Please design the insulation between one side of a stator coil and the iron, and between that coil and its neighbour in the same slot. Supply is 200 V between phases, and thermistors trip at 130 °C.

Seen along the motor's axis, with x outward along the tooth, the iron's flank runs from the shoe's tip at (21.6, 4.4) to (22.8, 3.3), along the tooth to (32.2, 3.3), then along the yoke at x = 32.2. The middle of the slot is a line through the axis at 15°. The coil lies between x = 23.1 and 31.8; its side stands 2.3 mm off your part at the inner end and 4.55 at the outer. The iron is 35 mm long, and an end cap continues the tooth's flank by at least 2 mm at each end. The coil is wound on the tooth after your part is in place. We use 144,000 a year.

The slot has no room for a moulded wall: at the yoke the coil comes within about 0.4 mm of the slot's middle. So the liner is 0.25 mm polyester film, cut on a steel-rule die and folded hot over a form, with 0.3 mm inside radii.

It follows shoe, tooth and yoke, with a 0.6 mm lip past the shoe's tip. Then it turns back along the slot's middle as far as x = 22.3. That last flap is held open for the winder and folds over the coil afterwards. It lies 0.03 mm short of the middle, so the neighbour's flap fits beside it, and two films part the coils.

The liner is 39 mm long and laps each end cap by 2 mm, which is the creepage from wire to iron. PET has no reserve above 130 °C, so the thermistors have to protect it.

The part in build123d (millimetres):

```python
"""Slot liner."""

import math
from build123d import *

TEETH = 12
LAYERS = 100
LAYER_T = 0.35
STACK_L = LAYERS * LAYER_T
TOOTH_W = 6.6
YOKE_X = 32.2
SHOE_X = 22.8
SHOE_TIP = (21.6, 4.4)
LINER_T, LINER_R, LINER_LAP, LINER_LIP, LINER_END = 0.25, 0.3, 2, 0.6, 22.3  # it laps each cap by LINER_LAP, which is the creepage to the iron


def polar(radius, angle):
    return radius * math.cos(math.radians(angle)), radius * math.sin(math.radians(angle))


def outline(corners):
    """A face through corners (x, y), or (x, y, radius) where they are rounded."""
    twice_area = sum(a[0] * b[1] - a[1] * b[0] for a, b in zip(corners, [*corners[1:], corners[0]]))
    with BuildSketch(mode=Mode.PRIVATE) as sketch:
        Polygon(*[p[:2] for p in corners[:: 1 if twice_area > 0 else -1]], align=None)
        for x, y, radius in (p for p in corners if len(p) == 3):
            fillet(sketch.vertices().sort_by_distance((x, y, 0))[0], radius)
    return sketch.sketch.face()


HALF_PITCH = 180 / TEETH
SHOE_SLOPE = math.degrees(math.atan2(SHOE_TIP[1] - TOOTH_W / 2, SHOE_X - SHOE_TIP[0]))
LINER_HEADINGS = [-SHOE_SLOPE, 0, 90, 180 + HALF_PITCH]
LINER_PATH = [tuple(a - b for a, b in zip(SHOE_TIP, polar(LINER_LIP, -SHOE_SLOPE))), (SHOE_X, TOOTH_W / 2), (YOKE_X, TOOTH_W / 2),
              *((x, x * math.tan(math.radians(HALF_PITCH)) - 0.03) for x in (YOKE_X, LINER_END))]
LINER_L = STACK_L + 2 * LINER_LAP

outer, inner = [], []
for (x, y), before, after in zip(LINER_PATH, [LINER_HEADINGS[0], *LINER_HEADINGS], [*LINER_HEADINGS, LINER_HEADINGS[-1]]):
    dx, dy = polar(LINER_T / math.cos(math.radians(after - before) / 2), 90 + (before + after) / 2)
    outer.append((x, y) if before == after else (x, y, LINER_R + LINER_T))
    inner.append((x + dx, y + dy) if before == after else (x + dx, y + dy, LINER_R))
with BuildPart() as liner:
    extrude(outline([*outer, *reversed(inner)]), LINER_L / 2, both=True)

result = liner.part
```
